A power receptacle must stand above a servo motor's frame, with room below it for four 2.5 mm² leads. The receptacle has a 41 mm square flange, holes on a 31.8 mm square and a 30 mm barrel, and its solder cups hang 11 mm below the flange; its seat may be up to 40 mm above the frame's flat. That flat is 58 mm wide and ends 24.5 mm behind the centre of the 25 mm lead window; it has M3 threads on the same 31.8 mm square, and an earth screw, 8 mm across and 5 mm high, 19.5 mm in front of the window's centre, that must be covered. Both joints must keep out water jets, with 2 mm gaskets squeezed to 1.5 mm, and the piece must carry the receptacle's earth to the frame; 3,000 are needed a year.

This is a small hollow tower with sloping walls, which suits an A380 die casting with its holes cored. Only foot and top are milled; both, and the frame under the collars, must stay free of paint to carry the earth.

It is 22.5 mm high. With the 1.5 mm gasket the receptacle sits 24 mm over the frame and its cups end 13 mm above it, which leaves the leads room to bend. The top is 42 mm square for the 41 mm flange. The foot is 52 mm square and set 3.5 mm forward, so that it covers the earth screw yet ends 22.5 mm behind the window's centre.

The frame's threads match the receptacle's holes, so four long M3 screws pass through both pieces in bosses at the corners. Collars 7 mm across and 1.5 mm high stand under the bosses: they set the gasket's squeeze and make the metal contact. On top, a recess 1.5 mm deep does the same for the receptacle's ring gasket.

The model, in build123d:

```python
"""Pedestal. Z = 0 is the foot's gasket face, 1.5 mm above the frame's flat; X points to the front from the lead window's centre."""

import functools
import math
from build123d import *

STOCK = 0.6  # left on machined faces of die castings
DRAFT, POCKET_DRAFT, CORE_DRAFT = 1.5, 2, 3
LEAD = 0.5  # clearance all round the receptacle's barrel
GASKET_T, GASKET_GAP = 2, 1.5  # free, and squeezed until metal meets metal
GASKET_W = 2.5
GASKET_ROOM = 1
FLANGE = 180
POWER_SHELL = (41, 31.8, 34.9, 30)
PEDESTAL_BASE, PEDESTAL_TOP, PEDESTAL_SHIFT = 52, 42, 3.5
PEDESTAL_H, PEDESTAL_SKIRT, PEDESTAL_R, PEDESTAL_BLEND = 22.5, 9, 2, 6
PEDESTAL_WALL, PEDESTAL_ROOF, PEDESTAL_BOSS_D, PEDESTAL_HOLE_D, PEDESTAL_STOP_D = 3.2, 3.5, 11, 3.6, 7


def square_of(pitch):
    return [(x * pitch / 2, y * pitch / 2) for x, y in ((1, 1), (-1, 1), (-1, -1), (1, -1))]


STANDING = (Align.CENTER, Align.CENTER, Align.MIN)
PEDESTAL_SCREWS = square_of(POWER_SHELL[1])


def lean(depth, angle=DRAFT):
    """How far a drafted wall moves over its depth."""
    return abs(depth) * math.tan(math.radians(angle))


def half_section(*points):
    """A profile to revolve about Z. A third number rounds that corner."""
    with BuildSketch() as section:
        Polygon(*[p[:2] for p in points], align=None)
        for r, z, radius in (p for p in points if len(p) == 3):
            fillet(section.vertices().sort_by_distance((r, z))[0], radius)
    return Plane.XZ * section.sketch


def bore_section(profile):
    """All that lies between a profile and the axis."""
    return half_section((0, profile[0][1]), *profile, (0, profile[-1][1]))


def drafted(sketch, start, end, angle=DRAFT, nose=0):
    """A sketch extruded from z = start to z = end, narrowing on the way; nose rounds its end."""
    prisms = []
    for face in sketch.faces():
        with BuildPart() as prism:
            extrude(face, amount=abs(end - start), dir=(0, 0, 1))
            draft([side for side in prism.faces() if abs(side.normal_at().Z) < 0.5], Plane.XY, angle)
            if nose:
                fillet(prism.edges().group_by(Axis.Z)[-1], nose)
            if end < start:
                mirror(about=Plane.XY, mode=Mode.REPLACE)
        prisms.append(Pos(0, 0, start) * prism.solid())
    return Part(prisms)


def gasket_stops(places, d, way):
    """Cast collars round the screws, which pass through a gasket: they set its squeeze, and carry the earth across it"""
    with BuildSketch() as stops:
        with Locations(*places):
            Circle((d + STOCK) / 2)
    return drafted(stops.sketch, way * STOCK, way * (STOCK + GASKET_GAP), CORE_DRAFT)


def gasket_face_waste(places, d, way):
    """What the mill takes off a gasket's face at z = 0, and off its collars."""
    with BuildPart() as waste:
        with BuildSketch():
            Rectangle(FLANGE, FLANGE)
        extrude(amount=2 * way * GASKET_T)
        with BuildSketch():
            with Locations(*places):
                Circle(d / 2)
        extrude(amount=way * GASKET_GAP, mode=Mode.SUBTRACT)
    return waste.part


def shell_seat(shell):
    """Radii of a receptacle's hole, of its ring gasket, and of the recess that this lies in"""
    hole = shell[3] / 2 + LEAD
    return hole, hole + GASKET_W, hole + GASKET_W + GASKET_ROOM


PEDESTAL_KNEE = PEDESTAL_BASE - 2 * lean(PEDESTAL_SKIRT)


def pyramid(*levels):
    """A loft through squares, each given by height, width and shift toward the front."""
    with BuildPart() as solid:
        for z, width, shift in levels:
            with BuildSketch(Plane.XY.offset(z)):
                with Locations((shift, 0)):
                    RectangleRounded(width, width, PEDESTAL_R)
        loft(ruled=True)
    return solid.part


def pedestal_hollow():
    """The room for the leads between four cored screw bosses"""
    roof, top, mouth, walls = PEDESTAL_H - PEDESTAL_ROOF, PEDESTAL_H + STOCK, shell_seat(POWER_SHELL)[0], 2 * PEDESTAL_WALL
    hole_l = top + STOCK + GASKET_GAP
    with BuildSketch() as bosses:
        for x, y in PEDESTAL_SCREWS:
            SlotCenterPoint((x, 2 * y), (x, y), PEDESTAL_BOSS_D + 2 * lean(roof + STOCK, POCKET_DRAFT))
    with BuildPart() as hollow:
        add(pyramid((-STOCK, PEDESTAL_BASE - walls, PEDESTAL_SHIFT), (PEDESTAL_SKIRT - 1, PEDESTAL_KNEE - 0.5 - walls, PEDESTAL_SHIFT),
                    (roof, PEDESTAL_TOP + 2 - walls, 0.5)))
        add(drafted(bosses.sketch, roof, -STOCK, POCKET_DRAFT), mode=Mode.SUBTRACT)
        revolve(bore_section([(mouth + lean(top - roof, 5), roof), (mouth, top)]), Axis.Z)
        with Locations(*[(x, y, top - hole_l) for x, y in PEDESTAL_SCREWS]):
            Cone(PEDESTAL_HOLE_D / 2 + lean(hole_l), PEDESTAL_HOLE_D / 2, hole_l, align=STANDING)
    return hollow.part


def pedestal_side(shift):
    """The pedestal seen from a side: a skirt that blends into the slope."""
    levels = [(-STOCK, PEDESTAL_BASE, shift), (PEDESTAL_SKIRT, PEDESTAL_KNEE, shift), (PEDESTAL_H + STOCK, PEDESTAL_TOP, 0)]
    with BuildSketch() as side:
        Polygon(*[(middle + way * width / 2, z) for way in (1, -1) for z, width, middle in levels[::way]], align=None)
        fillet(side.vertices().group_by(Axis.Y)[1], PEDESTAL_BLEND)
    return side.sketch


@functools.cache
def pedestal_casting():
    with BuildPart() as casting:
        extrude(Plane.XZ * pedestal_side(PEDESTAL_SHIFT), amount=PEDESTAL_BASE, both=True)
        extrude(Plane.YZ * pedestal_side(0), amount=PEDESTAL_BASE, both=True, mode=Mode.INTERSECT)
        fillet([edge for edge in casting.edges() if edge.bounding_box().size.Z > 0.01], PEDESTAL_R)
        add(gasket_stops(PEDESTAL_SCREWS, PEDESTAL_STOP_D, -1))
        add(pedestal_hollow(), mode=Mode.SUBTRACT)
    return casting.part


with BuildPart() as pedestal:
    add(pedestal_casting())
    add(gasket_face_waste(PEDESTAL_SCREWS, PEDESTAL_STOP_D, -1), mode=Mode.SUBTRACT)
    split(bisect_by=Plane.XY.offset(PEDESTAL_H), keep=Keep.BOTTOM)
    with Locations((0, 0, PEDESTAL_H)):
        Hole(shell_seat(POWER_SHELL)[2], GASKET_GAP)

result = pedestal.part
```
